In a rubber-track frame, the front idler runs in a sliding fork pushed forward by a coil spring. This part joins the fork's two cheeks and takes the spring.

Heights are from the idler axle's line. The cheeks are 60 mm high, with inner faces 103.9 mm apart. Guide strips lie above and below them, 61 mm apart, and the strips' inner edges leave 96 mm free across the middle. The frame's top is 69.6 mm up.

The spring is 88 mm outside, of 17 mm wire, centred 23 mm up. Inside it are a 44.45 mm stop tube, which is fast to this part, and an M16 rod on the same axis that holds the preload. The force is 12 kN as fitted and 19 kN after 20 mm of recoil. Mud gets in. A hundred are made yearly.

The spring is wider than the cheeks are high and sits above their centre, so a plain 60 mm bar would leave part of its end coil unsupported. The plate therefore has two widths. Its body is 103.9 x 60 mm and fits between the cheeks. A 92 mm wide head rises to 66 mm, passing between the guide strips with 2 mm free on each side and staying 3.6 mm under the frame's top.

It is 15.88 mm S355, cut by laser. Treated as a strip resting on the cheeks, it sees 0.28 kN m at 19 kN. At the middle, less the rod's hole, that is about 83 MPa.

The thickness also gives the M16 rod a full diameter of thread. A tapped hole needs no nut on the idler's side. Cheeks and stop tube are welded on, and tumbling breaks the edges first.

The part in build123d (millimetres):

```python
"""Fork back."""

from build123d import *

T10 = 9.53
T16 = 15.88
AXLE_Z = 165
FORK_W = 123
FORK_H = 60
FORK_HEAD = (92, 66)
TRACK_SPRING_Z = 188
TENSION_ROD = 16
FORK_GAP = FORK_W - 2 * T10


def holes(spots, diameter):
    """Round holes in the sketch that is open."""
    with Locations(*spots):
        Circle(diameter / 2, mode=Mode.SUBTRACT)


with BuildPart() as back:
    with BuildSketch(Plane.YZ):
        Rectangle(FORK_GAP, FORK_H)
        Rectangle(*FORK_HEAD, align=(Align.CENTER, Align.MIN))  # the spring bears on it, between the rails
        holes([(0, TRACK_SPRING_Z - AXLE_Z)], TENSION_ROD)
    extrude(amount=-T16)

result = back.part
```
